Job: join a drone's leg to the skid it stands on. The skid is a 25 mm tube that runs straight through; the leg is a 28 x 1.5 mm tube that meets it at 90 degrees.

Taking the crossing of the two axes as datum, the leg's square-cut end stops 16 mm up the leg axis. The skid has a 4.5 mm cross hole at the datum and the leg one 38 mm up. Both holes run square to the plane of the two tubes.

A hard landing pushes the leg down with 890 N, and lifting the aircraft pulls the joint apart. The skid's axis is only 16 mm above the ground before it takes weight, and the joint should not touch it when the aircraft is parked. The skid is aluminium with a 1.5 mm wall. It has two legs 400 mm apart and stands on 32 mm rubber end caps, 125 mm beyond each leg. Parked with a full tank, each leg brings 151 N. Mud, sun and farm chemicals. 1,200 a year, replaceable in the field.

Three bores in one plane suit a moulding with three slides, and 1,200 a year carries the tool. Glass-filled nylon, PA6-GF30, gives the stiffness.

The run is 56 mm long and 30.8 mm across, so on 32 mm end caps its underside clears the ground by 0.6 mm while the skid is unloaded. That is too little. The flared bores leave the skid free to tilt, and under 151 N a leg it sags 151 × 125² × (3 × 650 − 4 × 125) / (6 × 69,000 × 7,680) = 1.1 mm, so with a full tank the joint would touch hard ground, 0.5 mm short even before the rubber gives. The skid's designer is therefore asked for end caps 38 mm across, in rubber that gives no more than 2 mm under 151 N. They lift the skid by 3 mm, and the parked joint stays 0.6 + 3 − 1.1 − 2 = 0.5 mm clear. Until the skid has them, the joint touches hard ground under a full tank and misses that need. Bores start 0.1 mm over the tubes and open outward at 0.6 degrees to release the slides. Walls are 2.85 mm at the tight end of each bore.

The leg stands on a ledge 16 mm up, so the landing load goes in by contact and not through a bolt: 890 N on the tube's 125 mm² end is 7 MPa. Below the ledge the branch is cored through into the run, which avoids a thick lump.

M4 bolts hold the joint against pulling apart. Their 4.5 mm holes are drilled after moulding, and raised flats on the round walls seat head and nut.

The model, in CadQuery:

```python
"""Skid tee. Its origin is where the two axes cross; the skid lies along x, the leg goes up along +y and the bolts run along z."""

import math
import cadquery as cq


def tan(a): return math.tan(math.radians(a))


CLEAR = {3: 3.4, 4: 4.5, 5: 5.5}  # ISO 273 medium
DRAFT = 0.6  # bores of mouldings
LEG_D = 28
SKID_D = 25
TEE_WALL, TEE_PLAY = 2.85, 0.1
RUN_LENGTH, FLOOR, MOUTH, BOLT = 56, 16, 54, 38


def turned(profile, plane="XY", origin=(0, 0, 0)):
    """Revolves (diameter, height) points about the plane's y axis."""
    return (
        cq.Workplane(plane, origin=origin)
        .polyline([(d / 2, h) for d, h in profile])
        .close()
        .revolve(360, (0, 0), (0, 1))
    )


def tee_outside(d):
    return d + TEE_PLAY + 2 * TEE_WALL


def tee_pad(d):
    """Height of the flat under a cross bolt's head or nut."""
    return tee_outside(d) / 2 + 0.3


def drafted(d, depth):
    """Diameter at the mouth of a bore that is d + TEE_PLAY wide at its floor."""
    return d + TEE_PLAY + 2 * depth * tan(DRAFT)


tee_bolts = [(0, 0, SKID_D), (0, BOLT, LEG_D)]

# skin
piece = cq.Workplane("YZ").circle(tee_outside(SKID_D) / 2).extrude(RUN_LENGTH / 2, both=True)
waist = min(tee_outside(SKID_D) - 4, tee_outside(LEG_D) - 1)
piece = piece.union(turned([
    (0, 0), (waist, 0), (tee_outside(LEG_D), FLOOR), (tee_outside(LEG_D), MOUTH), (0, MOUTH),
]))
for x, y, d in tee_bolts:
    piece = piece.union(turned(
        [(0, -tee_pad(d)), (9, -tee_pad(d)), (14, 0), (9, tee_pad(d)), (0, tee_pad(d))],
        "XZ", (x, y, 0),
    ))

# bores; the branch is cored through below its seat
half = RUN_LENGTH / 2
piece = piece.cut(turned([
    (0, -half), (drafted(SKID_D, half), -half), (SKID_D + TEE_PLAY, 0), (drafted(SKID_D, half), half), (0, half),
], "YX"))
piece = piece.cut(turned([
    (0, 0), (LEG_D - 7, 0), (LEG_D - 3, FLOOR),
    (LEG_D + TEE_PLAY, FLOOR), (drafted(LEG_D, MOUTH - FLOOR), MOUTH), (0, MOUTH),
]))

# cross bolts
result = piece.cut(
    cq.Workplane("XY")
    .pushPoints([(x, y) for x, y, d in tee_bolts])
    .circle(CLEAR[4] / 2)
    .extrude(tee_pad(LEG_D) + 2, both=True)
)
```
